The levelling rods of a robot turn on bearings in eyes. We need the piece that clamps each bearing's inner ring on its pin.

Take the bearing's outer face as the datum. The inner ring has a 30 mm bore and a face about 40 mm across; seal and outer ring beyond it must not be touched. The pin's end lies 0.3 mm below the datum. An M12 screw on the axis passes through the pin and draws everything against a collar behind the bearing.

A closed cover lies 9 mm above the datum, and neither this piece nor the screw may reach it. The rods load the bearing across its axis, so the piece sees only the screw's clamping force. There are four eyes on a robot, 1,440 a year.

There are 9 mm between bearing and cover, and an M12 cap head alone is 12 mm high. The screw is therefore countersunk into the washer, and the washer is made as thick as the room allows: 8 mm, with 1 mm left to the cover.

The countersink is 26.9 mm across at the top and runs into a 13.5 mm hole, with 1.3 mm of straight bore at the bottom.

The outside is 38 mm. That covers the inner ring from its 30 mm bore almost to its edge and stays off the seal. As the pin ends 0.3 mm low, the washer presses on the ring and not on the pin.

It is turned from C45 bar, complete in one chucking, with both outer edges chamfered 0.5 mm.

The model, in CadQuery:

```python
"""Eye washer. z = 0 is its countersunk top; Z runs down toward the bearing, whose outer face lies at z = 8."""

import cadquery as cq

CLEAR = {3: 3.4, 4: 4.5, 5: 5.5, 6: 6.6, 8: 9, 10: 11, 12: 13.5, 16: 17.5, 20: 22}
SINK = {5: 11.2, 8: 17.92, 12: 26.88}  # countersinks for ISO 10642

WASHER_T = 8


def end_washer(r):
    return (
        cq.Workplane("XY")
        .circle(r)
        .extrude(WASHER_T)
        .edges("%CIRCLE")
        .chamfer(0.5)
        .faces("<Z")
        .workplane(origin=(0, 0, 0))
        .cskHole(CLEAR[12], SINK[12], 90)
    )


result = end_washer(19)
```
